- Covers the roof hatch through which a machine's spindle housing is lowered, and anchors the gas spring of the tank's lid.
- Datum: the hatch's centre on the roof; x right, y back, in mm.
- The opening is 608 (x) by 426 (y).
- The roof has six M4 threads, at x -274, 0 and 274, y ±223. The roof is part of a large weldment, so they may drift a little.
- Two lid supports stand on the roof with inner faces at x ±320, from y -208 to -128. A lifting eye's collar reaches x -322.
- The spring's steel lug is 3 thick. Its foot runs along x 0 from y 105 to 199, and its pin is 22 above the cover.
- The spring pulls forward, nearly level, with up to 260 N.
- The cover comes off only for major service.
- Build rate: 40 machines a year.

A flat plate is enough: the hatch needs closing, and the spring needs a firm base. I use S235, laser cut, because the lug has to be welded on. At 3 mm the plate is as thick as the lug, so both sides of that weld take heat alike.

The plate is 628 x 470 mm. It laps the opening by 22 mm at front and rear, where the screws sit, but by only 10 mm at the sides. With 22 mm there too, its edges would reach x ±326 and run into the lid supports at ±320. As drawn they clear them by 6 mm.

The side laps are too narrow for screws, so all six are in the front and rear edges. The spring's 260 N comes to 260/6 = 43 N across each M4.

The holes are 5 mm, which gives each screw 0.5 mm all round for drift in the welded roof. Corners are rounded to 6 mm.

CAD program (OpenSCAD, mm):

```openscad
// Hatch cover.

$fn = 96;

eps = 0.01;
clear_4 = 4.5;  // clearance hole for M4, ISO 273
cover_lap = 22;
cover_screw_out = 10;
hatch = [608, 426];
hatch_t = 3;
hatch_side_lap = 10;
corner_r = 6;

function cover_screws(window) =
    [for (i = [-1, 0, 1], j = [-1, 1])
        [i * (window[0] / 2 - 30), j * (window[1] / 2 + cover_screw_out)]];

module centred(width, height, radius) {
    offset(r = radius)
        square([width - 2 * radius, height - 2 * radius], center = true);
}

// Holes that start at the points and go up.
module drill(points, d, depth) {
    for (p = points)
        translate([p[0], p[1], -eps])
            cylinder(d = d, h = depth + 2 * eps);
}

difference() {
    linear_extrude(hatch_t)
        centred(hatch[0] + 2 * hatch_side_lap, hatch[1] + 2 * cover_lap, corner_r);
    drill(cover_screws(hatch), clear_4 + 0.5, hatch_t);
}
```
